- Job: carry 63 A from one breaker terminal to the same phase of the next, 45 mm away, and 10 kA for 4 ms in a fault.
- Datum: x from the part's middle, y back from the product's front face, z up from the terminal pockets' floor.
- Terminals at x ±22.5: M4 screws along y with axes at z 4.5, pockets 9 mm wide; the clamped metal is centred on y 1.
- The next phase's fork stands 13.5 mm to the right of each terminal and is 8.4 mm wide. Keep 5.5 mm of air to it.
- The link runs in a channel at y 8.2, 50.2 mm long and 1.5 mm wide, roof at z 27.7, roof corners R4 left and R9 right.
- Two other live bars lie in front, with lower edges at z 21.3 and 21.6. Pass beneath them with 5 mm to spare, and stay above z 14.4 behind the necks.
- Hand load: 17 N front to back per terminal, at z 22.7.
- 100,000 a year.

The part is stamped and bent from 1.5 mm half-hard copper ETP, which fits the channel and conducts well. The bar is 6.7 mm high, giving 10 mm² and 6.3 A/mm²; the 5 mm necks carry 8.4 A/mm².

Each fork has a 4.7 mm slot, 7.1 mm deep, which passes the M4 screw with 0.6 mm beyond it. The left prong is 1.85 mm wide. The right one is 1.2 mm, which leaves 5.75 mm of air to the next phase; a wide prong there would leave 5.1 mm.

From z 10 the neck leans back 15°, then a level crank takes it to the rear channel. The crank lies between z 14.6 and 16.1, so it clears the nearer bar above by 5.2 mm. Bends have a 1.5 mm inside radius, one strip thickness. The top corners match the channel's.

The hand load puts 17 × 14.6 / 1.875, about 132 MPa, in the neck, where half-hard strip can yield from 180 MPa: met.

The model, in CadQuery:

```python
"""Conductor L1."""

from math import radians, tan
import cadquery as cq

BREAKER_PITCH = 45
BREAKERS = (-BREAKER_PITCH / 2, BREAKER_PITCH / 2)
L1, L2, L3 = POLES = (-1, 0, 1)  # pole pitches from a breaker's middle
DEPTH = 11
COPPER, FORK_Y, NECK, KNEE_Z, NECK_ANGLE = 1.5, 1, 5, 10, 15
SLOT, SLOT_DEPTH, SLOT_R, LEAD_IN = 4.7, 7.1, 2.3, 1
WIDE, NARROW = 1.85, 1.2  # narrow prongs face the middle pole and leave it 5.75 of air
NECK_Z, SHOULDER_Z, EDGE_R = 8.1, 7.6, 0.8
PRONGS = {L1: (WIDE, NARROW), L2: (WIDE, WIDE), L3: (NARROW, WIDE)}
LANE_PITCH, BEND_R = 2.7, 1.5
LANE = {pole: DEPTH / 2 - pole * LANE_PITCH for pole in POLES}  # L1 runs at the rear
CRANK_ANGLE = {L1: 90, L2: 58}  # L3's necks slant straight into its lane
BEND_Z = {L1: 17.6, L2: 17.9}  # where the cranks leave their lanes
SPINE_LENGTH = BREAKER_PITCH + NECK
SPINE_HEIGHT, HAUNCH_R = 6.7, 3  # 10 mm2
SPINE_TOP = {L1: 27.7, L2: 28, L3: 28.3}  # over 5 clear of the cranks that pass beneath, for 690 V sealed
SPINE_Z = {pole: top - SPINE_HEIGHT for pole, top in SPINE_TOP.items()}
SPINE_R = {L1: (4, 9), L2: (5, 8), L3: (6, 7)}  # unlike corners seat a spine in one channel, one way round


def leg(pole):
    """Centre line (y, z) of a leg, from the fork's tip over the corners of its bends to the top of the spine."""
    slant, offset = tan(radians(NECK_ANGLE)), LANE[pole] - FORK_Y
    crank = [(LANE[pole], KNEE_Z + offset / slant)]
    if pole in CRANK_ANGLE:
        angle = radians(CRANK_ANGLE[pole])
        upper = BEND_Z[pole] - (BEND_R + COPPER / 2) * tan(angle / 2)
        rise = (upper - KNEE_Z - offset / tan(angle)) / (1 - slant / tan(angle))
        crank = [(FORK_Y + rise * slant, KNEE_Z + rise), (LANE[pole], upper)]
    return [(FORK_Y, 0), (FORK_Y, KNEE_Z), *crank, (LANE[pole], SPINE_TOP[pole])]


def strip(line):
    """Corners (y, z, radius) of the bent copper along a centre line."""
    points = [cq.Vector(*point) for point in line]
    ways = [(b - a).normalized() for a, b in zip(points, points[1:])]
    left, right = [], []
    for point, before, after in zip(points, ways[:1] + ways, ways + ways[-1:]):
        mitre = cq.Vector(0, 0, 1).cross(before + after) * (COPPER / 2 / (1 + before.dot(after)))
        turn = before.cross(after).z
        radii = (0, 0)  # square ends
        if turn:
            radii = (BEND_R, BEND_R + COPPER) if turn > 0 else (BEND_R + COPPER, BEND_R)
        a, b = point + mitre, point - mitre
        left.append((a.x, a.y, radii[0]))
        right.append((b.x, b.y, radii[1]))
    return right + left[::-1]


def prong(pole, x, side):
    """Corners (x, z, radius) of half the fork at x, from the neck round the tip to the slot's end."""
    width = PRONGS[pole][side > 0]
    inner, outer, tip_r = SLOT / 2, SLOT / 2 + width, 0.36 * width
    corners = [(NECK / 2, NECK_Z, EDGE_R), (outer, SHOULDER_Z, EDGE_R), (outer, 0, tip_r),
               (inner + width / 3, 0, tip_r), (inner, LEAD_IN, EDGE_R), (inner, SLOT_DEPTH, SLOT_R)]
    return [(x + side * u, z, r) for u, z, r in corners]


def rounded(corners):
    """A face with these corners (x, y, radius)."""
    face = cq.Sketch().polygon([corner[:2] for corner in corners + corners[:1]])
    for x, y, r in corners:
        if r:
            face = face.vertices(cq.selectors.NearestToPointSelector((x, y, 0))).fillet(r).reset()
    return face


def conductor(pole):
    """A spine with two cranked, forked legs."""
    outline = [(side * SPINE_LENGTH / 2, SPINE_TOP[pole], SPINE_R[pole][side > 0]) for side in (1, -1)]
    left, right = (prong(pole, x, -1) + prong(pole, x, 1)[::-1] for x in BREAKERS)
    outline += left + [(x, SPINE_Z[pole], HAUNCH_R) for x in (left[-1][0], right[0][0])] + right
    blank = cq.Workplane("XZ").placeSketch(rounded(outline)).extrude(-DEPTH)
    return (
        cq.Workplane("YZ", origin=(-BREAKER_PITCH, 0, 0))
        .placeSketch(rounded(strip(leg(pole))))
        .extrude(2 * BREAKER_PITCH)
        .intersect(blank)
    )


result = conductor(L1)
```
